In a robot's lamp recess, UV-C that falls beyond the ends of two tubes would be lost behind their holders, and a reflecting piece at each end should throw it back into the room; 800 are needed a year. Measured from the tubes' end and from the flat back of the recess, 115 mm wide, the two holders stand 27 mm to each side, reach 26 mm outward, and are held from behind by M4 screws at 7 mm, with an 8 mm lead bush at 19 mm. The legs of a guard rail begin at 78 mm. The piece bears no load, but it lives in UV-C and disinfectant mist.

UV-C and disinfectant rule out plastics and bare coatings, so the piece is 0.8 mm mirror-polished stainless steel. It is laser-cut and bent once with its protective film on. Bright as it looks, such steel returns only about 30% of UV-C and absorbs the rest; bare polished aluminium would return at least twice as much, but disinfectant dulls it.

A flat foot lies under both holders, whose own screws clamp it to the recess, so it needs no fixings of its own. Its holes are 4.5 mm for the screws and 8.4 for the lead bushes.

The foot runs to 29 mm, 3 beyond the holders. From there a ramp rises at 31 degrees to a height of about 30 mm and turns that 30% of the stray light outward. It ends at 77 mm, 1 short of the rail's legs. At 114 mm wide, the piece drops between the recess's sides with 0.5 mm to spare on each.

The ramp's free end stands 30 mm out from the back, where hands change tubes and wipe the recess. Left as the laser cuts it, it would meet them with a sharp edge and two square corners. So both corners are rounded to 3 mm, and the edges all round the piece are broken by 0.2 mm on both faces while it is still flat.

The part in CadQuery (millimetres):

```python
"""Reflector end. A ramp from the lamp holders up to the rail; y = 0 is the tube's end."""

import math

import cadquery as cq

TUBE_L = 357
TUBE_X = 27
TUBE_SPAN = TUBE_L + 1
HOLDER_H = 26
HOLDER_SCREW = 7
HOLDER_LEAD = 19
MIRROR_T, MIRROR_R = 0.8, 1
MIRROR_BREAK = 0.2  # the outline's edges are broken by this, on both faces
RAMP_CORNER = 3  # at the ramp's free end, which hands pass
RAIL_D = 10
RAIL_Y = 262
CLEAR = {3: 3.4, 4: 4.5, 5: 5.5, 6: 6.6, 8: 9}
SIDES = (1, -1)  # toward +x, then toward -x

LEAD_BUSH_D = 8

top = RAIL_Y - RAIL_D / 2 - 1 - TUBE_SPAN / 2
bend = HOLDER_H + 3
slope = math.atan2(29, top - bend)
inner_bend = bend - MIRROR_T * math.tan(slope / 2)

part = (
    cq.Workplane("YZ")
    .polyline(
        [
            (-2, 0),
            (bend, 0),
            (top, 29),
            (top - MIRROR_T * math.sin(slope), 29 + MIRROR_T * math.cos(slope)),
            (inner_bend, MIRROR_T),
            (-2, MIRROR_T),
        ]
    )
    .close()
    .extrude(57, both=True)
)
part = part.edges(cq.selectors.NearestToPointSelector((0, bend, 0))).fillet(MIRROR_R + MIRROR_T)
part = part.edges(cq.selectors.NearestToPointSelector((0, inner_bend, MIRROR_T))).fillet(MIRROR_R)
part = part.faces(">Y").edges("not |X").fillet(RAMP_CORNER)

# from the free end it runs on round the corners and along the sides
part = (
    part.edges("|X")
    .filter(lambda e: e.Center().y < -1 or e.Center().y > top - 1)
    .chamfer(MIRROR_BREAK)
)

part = (
    part.copyWorkplane(cq.Workplane("XY", origin=(0, 0, MIRROR_T)))
    .pushPoints([(side * TUBE_X, HOLDER_SCREW) for side in SIDES])
    .hole(CLEAR[4])
    .pushPoints([(side * TUBE_X, HOLDER_LEAD) for side in SIDES])
    .hole(LEAD_BUSH_D + 0.4)
)

result = part
```
